We need the 3,500 mm ceiling track for a patient hoist, 60 a year. Datum: middle of the underside.

- The carriage's 40 mm wheels run inside, 6 mm above the underside; their treads touch from 11 to 22 mm off centre and their outer faces reach 24.5. Rollers press on the underside.
- Its neck is 17.5 wide, with 19 mm guide bearings in the same opening. Above, 54.4 mm guide rollers run between the side walls; the running gear ends 57.3 up.
- Three M10 hangers hold the top at −1,720, −120 and 1,480 mm along, each with a 32 mm foot and a nut bar 21.8 wide and 7.94 thick.
- Stop blocks, 40 wide and 30 high, stand inside the ends; their M8 cross bolts lie 37.5 from each end, 23 up.
- Sensor flags: M4 on one side, ±1,405 and ±1,605 along, 19 up.

Load: 2.9 kN anywhere, 5.7 kN briefly. Indoors, wiped down.

The section is constant and 60 rails make 210 m a year, enough for our own die, so the track is extruded in 6063-T6 and sawn.

The bottom slot is 20 wide, 1 mm more than the guide bearings. The cavity is 55 wide, which leaves the guide rollers 0.3 mm a side, and its roof at 60 clears the running gear by 2.7. Inner floor corners of R5 begin at 22.5 mm, just outside the treads. Side walls are 5 mm, thick enough to tap M4.

A T-slot along the top takes the nut bars anywhere, so hangers can follow the ceiling. Its rib is 32 wide, as the hangers' feet are.

Over a 1,600 mm span, 5.7 kN gives 5,700 × 1,600 / 4 / 19,000 mm³ = 120 MPa; the normal 2.9 kN gives half that and about 5 mm of sag. The cross-bolt and flag holes are drilled in a jig. Powder coat goes on the outside only, so the wheels run on bare metal.

The model, in build123d:

```python
"""Rail."""

from build123d import *

CLEAR = {2: 2.4, 3: 3.4, 4: 4.5, 5: 5.5, 6: 6.6, 8: 9, 10: 11}  # clearance holes
PITCH = {3: 0.5, 4: 0.7, 5: 0.8, 6: 1, 8: 1.25, 10: 1.5, 12: 1.75}
RAIL_W = 65
RAIL_H = 76
RAIL_L = 3500
RAIL_SIDE_H, RAIL_R, RAIL_WALL, RAIL_FLANGE, RAIL_ROOF, RAIL_SLOT = 66, 12, 5, 6, 60, 20
TEE_OUT, TEE_W, TEE_H, TEE_MOUTH, SLOT_NUT_T = 32, 23, 6.5, 11, 7.94
STOP_L = 75
FLAG_L = 270
FLAG_FROM_END = 110
FLAG_DROP = 4
FLAG_SCREW_X = 100
FLAG_SCREW_Z = 23


def rounded(points):
    """A face through the corners (x, y) or (x, y, radius); a negative radius is a chamfer."""
    with BuildSketch(mode=Mode.PRIVATE) as shape:
        Polygon(*[p[:2] for p in points], align=None)
        for x, y, *radius in points:
            corner = shape.vertices().sort_by_distance((x, y, 0))[0]
            if radius and radius[0] > 0:
                fillet(corner, radius[0])
            elif radius and radius[0] < 0:
                chamfer(corner, -radius[0])
    face = shape.sketch.face()
    return face if face.normal_at().Z > 0 else -face


def turned(profile):
    """A solid of revolution about z through the corners (diameter, z) or (diameter, z, radius)."""
    with BuildPart(mode=Mode.PRIVATE) as solid:
        with BuildSketch(Plane.XZ):
            add(rounded([(d / 2, *rest) for d, *rest in profile]))
        revolve(axis=Axis.Z)
    return solid.part


def drilled(holes):
    """The room that holes take: (mouth, direction, diameter, depth), then {"tap": its depth} (with "pitch", if fine), {"sink": its diameter} or {"ream": True}."""
    rooms = []
    for at, along, d, depth, *more in holes:
        more = more[0] if more else {}
        core = d - more.get("pitch", PITCH[d]) if "tap" in more else d
        mouth = [(more["sink"], 0), (d, (more["sink"] - d) / 2)] if "sink" in more else [(d, 0)]
        thread = [(d, more["tap"]), (core, more["tap"])] if more.get("tap", depth) < depth else []
        last = core if thread else d
        rooms.append(Plane(at, z_dir=along) * turned([(0, 0), *mouth, *thread, (last, depth), (0, depth + 0.3 * last)]))
    return rooms


NORTH = (0, 1, 0)


def rail_outline():
    a, tee = RAIL_W / 2, TEE_OUT / 2
    return rounded([(a, 0, RAIL_R), (a, RAIL_SIDE_H, 2), (tee, RAIL_SIDE_H, 1), (tee, RAIL_H, 1), (-tee, RAIL_H, 1), (-tee, RAIL_SIDE_H, 1), (-a, RAIL_SIDE_H, 2), (-a, 0, RAIL_R)])


def rail_section():
    wall = RAIL_W / 2 - RAIL_WALL
    with BuildSketch(mode=Mode.PRIVATE) as section:
        add(rail_outline())
        add(rounded([(-wall, RAIL_FLANGE, 5), (wall, RAIL_FLANGE, 5), (wall, RAIL_ROOF, 3), (-wall, RAIL_ROOF, 3)]), mode=Mode.SUBTRACT)
        Rectangle(RAIL_SLOT, 4 * RAIL_FLANGE, mode=Mode.SUBTRACT)
        with Locations((0, RAIL_SIDE_H + TEE_H)):
            RectangleRounded(TEE_W, SLOT_NUT_T + 1, 0.5, align=(Align.CENTER, Align.MAX), mode=Mode.SUBTRACT)
        with Locations((0, RAIL_H)):
            Rectangle(TEE_MOUTH, 2 * TEE_H, mode=Mode.SUBTRACT)
    return section.sketch


BUFFER_Z = 17
CROSS_BOLT = (STOP_L / 2, RAIL_FLANGE + BUFFER_Z)  # from the rail's end, and above its underside
FLAG_X = RAIL_L / 2 - FLAG_FROM_END - FLAG_L / 2
RAIL_HOLES = [*[((end * (RAIL_L / 2 - CROSS_BOLT[0]), -RAIL_W / 2, CROSS_BOLT[1]), NORTH, CLEAR[8], RAIL_W + 1) for end in (-1, 1)],
              *[((end * FLAG_X + x, -RAIL_W / 2, FLAG_SCREW_Z - FLAG_DROP), NORTH, 4, RAIL_WALL + 2, {"tap": RAIL_WALL + 2}) for end in (-1, 1) for x in (-FLAG_SCREW_X, FLAG_SCREW_X)]]

with BuildPart() as rail:
    with BuildSketch(Plane.YZ):
        add(rail_section())
    extrude(amount=RAIL_L / 2, both=True)
    add(drilled(RAIL_HOLES), mode=Mode.SUBTRACT)

result = rail.part
```
